A pallet on a lift table is already fixed at one corner by a round pin. This part, 350 mm away, must stop it from turning and nothing more.

- It enters a hardened 12 H7 bush that comes to rest 12 mm above the table; the pin may stand 22 mm high.
- The distance between the two bushes may differ from that between the pins by 0.08 mm either way.
- Across the line between the pins, free movement may be 0.06 mm at most.
- Pallets arrive up to 1 mm out, and take about 120 N to push straight.
- The table is 15 mm aluminium: an 8 H7 seat, 8.5 mm deep, over a slot 6.5 mm wide that starts 7.7 mm down and runs along the line between the pins. A nut fits below.
- It must be impossible to fit at a wrong angle. 400 a year.

A full round here would jam once the two pitches differ by more than the play. The head is turned with stock for grinding, then four flanks are milled away to leave two lands facing across the line between the pins. After hardening, the lands are ground to 11.97 ±0.004 mm, and are 1.5 mm wide at that size. Along that line the pin can shift √(6² − 5.938²) − 0.75 = 0.11 mm. Across it the play is 0.052 mm at most. Below the working height the foot is cut back to 11.8 mm, so only the lands touch the bush. The top tapers to 9.5 mm and catches 1.25 mm.

The angle comes from a tang on the shank, 6.35 mm across flats and parallel to the lands. In its slot it can turn only 1.8° each way, and it holds the pin while the M6 nut is tightened. Its root is rounded to 0.8 mm. The 8 g6 shank slips out when the pin is worn. 16MnCr5, case-hardened and ground, gives lands that last over a tough core.

The model, in CadQuery:

```python
"""Diamond pin."""

import math
import cadquery as cq

LEAD_IN = 0.5  # chamfer at the shank's lower end
POST_D = 12
POST_H = 22
POST_THREAD, RELIEF_D, RELIEF_W = 6, 4.6, 2  # thread relief, just under the M6 thread's core of 4.77
DIAMOND_PLAY = 0.03
DIAMOND_D = POST_D - DIAMOND_PLAY
PIN_TIP_D, PIN_TAPER_H = 9.5, 4
PIN_SEAT = 8
PIN_SEAT_PLAY = 0.02  # draws the shank at 7.98; it is ground to 8 g6, 7.986 to 7.995
PIN_SHANK = 13
PIN_STUB = 23
PIN_UNDERCUT_D, PIN_UNDERCUT_W = 7.4, 1.3  # run-out for the grinding wheel
DIAMOND_H, DIAMOND_LAND, DIAMOND_ANGLE, DIAMOND_ROOT = 12, 1.5, 30, 0.8
DIAMOND_FOOT_D, DIAMOND_FOOT_H = 11.8, 11  # only the lands touch the bush
TANG_SLOT_W = 6.5
DIAMOND_SEAT_DEPTH = 8.5
TANG_DROP = DIAMOND_SEAT_DEPTH - DIAMOND_ROOT  # tang and slot begin so far under the plate's top, and the tang's root stays clear of the seat's floor
TANG_PLAY = 0.15  # the pin can turn 1.8 degrees each way, where its lands still forgive 0.09 of pitch
TANG_W = TANG_SLOT_W - TANG_PLAY


def half_section(*points):
    """A turned piece's section, as (radius, z)."""
    return cq.Workplane("XZ").polyline(points).close()


def spanner_flats(across, height, z=0):
    """Cutter for two flats that face +x and -x."""
    return (
        cq.Workplane("XY", origin=(0, 0, z))
        .pushPoints([(across, 0), (-across, 0)])
        .box(across, 2 * across, height, centered=(True, True, False))
    )


def stub_section(start, end):
    """A threaded stub from z = start down to z = end, with its relief and chamfer."""
    r, root = POST_THREAD / 2, RELIEF_D / 2
    return [(0, end), (root, end), (r, end + r - root), (r, start - RELIEF_W), (root, start - RELIEF_W), (root, start)]


def pin_section(head):
    r, seat, neck = head / 2, (PIN_SEAT - PIN_SEAT_PLAY) / 2, PIN_UNDERCUT_D / 2
    shank = [(seat - LEAD_IN, -PIN_SHANK), (seat, LEAD_IN - PIN_SHANK), (seat, -PIN_UNDERCUT_W), (neck, -PIN_UNDERCUT_W), (neck, 0)]
    return half_section(*stub_section(-PIN_SHANK, -PIN_STUB), *shank, (r, 0), (r, POST_H - PIN_TAPER_H), (PIN_TIP_D / 2, POST_H), (0, POST_H))


def diamond_corners():
    """The rhombus that leaves a land of the pin's round at +x and at -x."""
    slope = math.tan(math.radians(DIAMOND_ANGLE))
    x = math.sqrt(DIAMOND_D**2 - DIAMOND_LAND**2) / 2 + DIAMOND_LAND / 2 / slope
    return [(-x, 0), (0, -x * slope), (x, 0), (0, x * slope)]


def ring(inner, outer, height):
    return cq.Workplane("XY").circle(outer / 2).circle(inner / 2).extrude(height)


relief = (
    cq.Workplane("XY", origin=(0, 0, POST_H - DIAMOND_H))
    .circle(POST_D)
    .polyline(diamond_corners())
    .close()
    .extrude(DIAMOND_H)
    .faces("<Z")
    .edges("%LINE")
    .fillet(DIAMOND_ROOT)
)
# the tang's, parallel to the lands
flats = (
    spanner_flats(TANG_W, PIN_STUB - TANG_DROP, -PIN_STUB)
    .faces(">Z")
    .edges("|Y")
    .fillet(DIAMOND_ROOT)
)
pin = (
    pin_section(DIAMOND_D)
    .revolve(360, (0, 0, 0), (0, 1, 0))
    .cut(relief)
    .cut(flats)
    .cut(ring(DIAMOND_FOOT_D, 2 * POST_D, DIAMOND_FOOT_H))
)

result = pin
```
